Cartons lie deep in totes, and the wide pump of a robot's suction tool must stay above them. This part carries the suction cup below the pump and leads the air. Datum: the pump's lower face.

- Pump: M16 × 1.5 thread, 22 mm deep, in a flat 60 mm aluminium face.
- Below this part come a lock ring (M16 × 1.5, 10 mm high), a cup holder (M16 × 1.5, 20 mm deep, 44 mm long) and a cup 21 mm long. At least 15 mm of thread must enter the holder.
- The cup's lip must hang at least 160 mm below the pump.
- Keep it slimmer than the 42 mm holder.
- The cup's own air passage is 5 mm; vacuum is 0.75 bar.
- Load: 30 N pull, and 7.5 N sideways 277 mm below the pump.
- Yearly number: 2,500.

Ring, holder and cup make up 75 mm, so the stem must add at least 85 mm. I give it 102 mm between its shoulders, which puts the lip 177 mm down.

It is turned from 25 mm 6061-T6 bar, light at the end of a robot's wrist. The upper shoulder seats on the pump's face and the lower one on the lock ring. The upper thread is 20 mm long, 2 mm short of the pump's hole, so the shoulder always closes first. The lower one is 27 mm: 10 mm for the ring and 17 mm for the holder.

An 8 mm bore runs right through. It has 2.6 times the area of the cup's passage, so the stem doesn't choke the flow. Parallel threads leak, and so do bare metal shoulders. Anaerobic thread sealant therefore goes on the threads in the pump and in the holder: it seals the air path and keeps both from working loose.

Each thread ends in a relief, 3 mm wide and 13.7 mm across, which lets the shoulder seat. That is the weakest section. The side load gives 7.5 × 277 = 2,080 Nmm there, or 9 MPa, which leaves plenty for knocks against a tote.

The model, in FreeCAD:

```python
"""Suction stem. z = 0 is the pump's lower face, and z runs down towards the cup."""

import math
import FreeCAD as App
import Part
from FreeCAD import Vector

LEAD = 0.5
STEM_R = 12.5
STEM_LENGTH = 102
STEM_THREAD = 16
STEM_TOP = 20
STEM_TAIL = 27
AIR_D = 8
STEM_RELIEF_R, STEM_RELIEFS = 6.85, [(-3, 0), (STEM_LENGTH, STEM_LENGTH + 3)]


def chamfered(points):
    """A closed outline of (r, z) corners; a third number is that corner's chamfer."""
    out = []
    for k, (r, z, *size) in enumerate(points):
        for near in (points[k - 1], points[(k + 1) % len(points)]) if size else ():
            part = size[0] / math.hypot(near[0] - r, near[1] - z)
            out.append((r + (near[0] - r) * part, z + (near[1] - z) * part))
        if not size:
            out.append((r, z))
    return out


def section(*points):
    """Half section of a turned piece."""
    corners = [Vector(r, 0, z) for r, z in chamfered(points)]
    return Part.Face(Part.makePolygon(corners + corners[:1]))


def ring_section(inner, outer, low, high):
    return section((inner, low), (outer, low), (outer, high), (inner, high))


def turned(face):
    return face.revolve(Vector(0, 0, 0), Vector(0, 0, 1), 360)


def stem_profile():
    thread, end = STEM_THREAD / 2, STEM_LENGTH + STEM_TAIL
    return [(thread, -STEM_TOP, 1), (thread, 0), (STEM_R, 0, LEAD), (STEM_R, STEM_LENGTH, LEAD), (thread, STEM_LENGTH), (thread, end, 1), (AIR_D / 2, end), (AIR_D / 2, -STEM_TOP)]


stem = turned(section(*stem_profile()))
for low, high in STEM_RELIEFS:
    stem = stem.cut(turned(ring_section(STEM_RELIEF_R, STEM_THREAD / 2, low, high)))

result = stem.removeSplitter()
Part.show(result)
```
